Two of these discs roll inside a ring of pins and turn a robot joint. Datum: the disc's centre; x runs through the cranks.

- Ring: forty 6 mm pins on a 132 mm circle. The disc's centre orbits at 1.25 mm, and each turn of the cranks in the disc must move it on by one pin.
- Cranks at x = ±36: 4 mm needles that roll directly in the disc, on a 32 mm outer track.
- Six fixed posts, 20 mm with 1.5 root fillets, on radius 42.5: at 90° and 270°, and 42° to either side of each.
- A 25 mm shaft turns in the centre.
- Two discs share 22 mm between flat faces and must slide freely, half a turn apart; one design should serve both.
- Torque: 206 N m each, 1,000 in a stop.
- Mesh play: 0.3 arcmin at most.
- 24,000 a year.

One pin per crank turn means 39 lobes for forty pins. The ring looks the same after half a turn, so the same disc fits both places.

Lobes and crank bores are raceways. The disc is forged 16MnCr5, milled, carbonitrided, press quenched and ground, the lobes last and from the finished bores. The profile is drawn in by 0.02 and let out by 0.012 all round: tips and roots clear the pins by 0.008, while the flanks stay close.

The post holes are 24, because 20 + 2 × 1.25 leaves 0.75 a side. The 32 centre hole clears the shaft by 2.25. The thinnest web, between crank bore and centre hole, is 36 − 16 − 16 = 4.

The rim is 10.9 wide, so each disc has 0.1 of end play. Inside a 112 mm circle both faces are 0.3 lower, so only the rim slides. One face has 0.5 chamfers at the post holes, which lead the disc over the posts and add room at their fillets.

The part in OpenSCAD (millimetres):

```openscad
// Cycloid disc.

$fn = 96;
eps = 0.01;

EDGE = 0.5;  // chamfers on edges and lead-ins
SMALL_EDGE = 0.3;
PINS = 40;
PIN_D = 6;  // the middle one of five grades 0.002 apart, from which the fitter sets the mesh
PIN_CIRCLE_R = 66;
LOBES = PINS - 1;
THROW = 1.25;
RADIAL_RELIEF = 0.02;  // the lobes are drawn toward the centre
FLANK_SWELL = 0.012;  // and let out all round: tips and roots clear the pins, and the ground flanks leave a quarter of an arcmin of play
MESH_FRONT = 32;  // pins, discs, eccentrics and posts lie between these
MESH_REAR = 54;
MESH_W = MESH_REAR - MESH_FRONT;
END_PLAY = 0.1;  // of pins and discs
DISC_W = MESH_W / 2 - END_PLAY;  // at the rim
DISC_RECESS_D = 112;  // the web is thinner on both sides
DISC_RECESS = 0.3;
DISC_BORE_D = 32;  // outer raceway of the needles
DISC_POST_HOLE_D = 24;
CENTRE_BORE_D = 32;
CRANK_R = 36;
CRANK_SPOTS = [[CRANK_R, 0], [-CRANK_R, 0]];
POST_R = 42.5;
POST_ANGLE = 42;

function polar(r, angle) = [r * cos(angle), r * sin(angle)];

DOWEL_ANGLES = [90, 270];
SCREW_ANGLES = [for (a = DOWEL_ANGLES, side = [-1, 1]) a + side * POST_ANGLE];
DOWEL_SPOTS = [for (a = DOWEL_ANGLES) polar(POST_R, a)];
SCREW_SPOTS = [for (a = SCREW_ANGLES) polar(POST_R, a)];
POST_SPOTS = concat(DOWEL_SPOTS, SCREW_SPOTS);

// The disc's edge where it meets a pin after the crank has turned so far; a root lies on +x.
function lobe_point(turn) =
    let (
        r = PIN_CIRCLE_R - RADIAL_RELIEF,
        a = turn / LOBES,
        b = turn * PINS / LOBES,
        p = polar(r, a) - polar(THROW, b),
        n = polar(r, a) - polar(THROW * PINS, b)
    )
    p - n * (PIN_D / 2 - FLANK_SWELL) / norm(n);

web_r = DISC_RECESS_D / 2;
half_turns = [0, 5, 10, 17, 26, 38, 55, 78, 108, 142, 180];  // closer at the root, where it bends most
turns = concat(half_turns, [for (k = [len(half_turns) - 2 : -1 : 0]) 360 - half_turns[k]]);
TURN_STEPS = 3;  // facets from each turn to the next

module at(spots) {
    for (p = spots) translate(p) children();
}

module lobes() {
    polygon([
        for (k = [0 : LOBES - 1], i = [0 : len(turns) - 2], s = [0 : TURN_STEPS - 1])
            lobe_point(360 * k + turns[i] + (turns[i + 1] - turns[i]) * s / TURN_STEPS)
    ]);
}

module outline() {
    difference() {
        lobes();
        at(CRANK_SPOTS) circle(d = DISC_BORE_D);
        at(POST_SPOTS) circle(d = DISC_POST_HOLE_D);
        circle(d = CENTRE_BORE_D);
    }
}

module recess() {
    translate([0, 0, -eps])
        cylinder(h = DISC_RECESS + eps, r1 = web_r + DISC_RECESS + eps, r2 = web_r, $fn = 192);
}

// Chamfers a hole where it opens into the front recess.
module lead_in(d, edge) {
    translate([0, 0, DISC_RECESS - eps])
        cylinder(h = edge + 2 * eps, r1 = d / 2 + edge + eps, r2 = d / 2 - eps);
}

module front_and_rear() {
    children();
    translate([0, 0, DISC_W]) mirror([0, 0, 1]) children();
}

difference() {
    linear_extrude(height = DISC_W) outline();
    front_and_rear() {
        recess();
        at(CRANK_SPOTS) lead_in(DISC_BORE_D, SMALL_EDGE);
    }
    at(POST_SPOTS) lead_in(DISC_POST_HOLE_D, EDGE);  // leads over the posts and clears their fillets
}
```
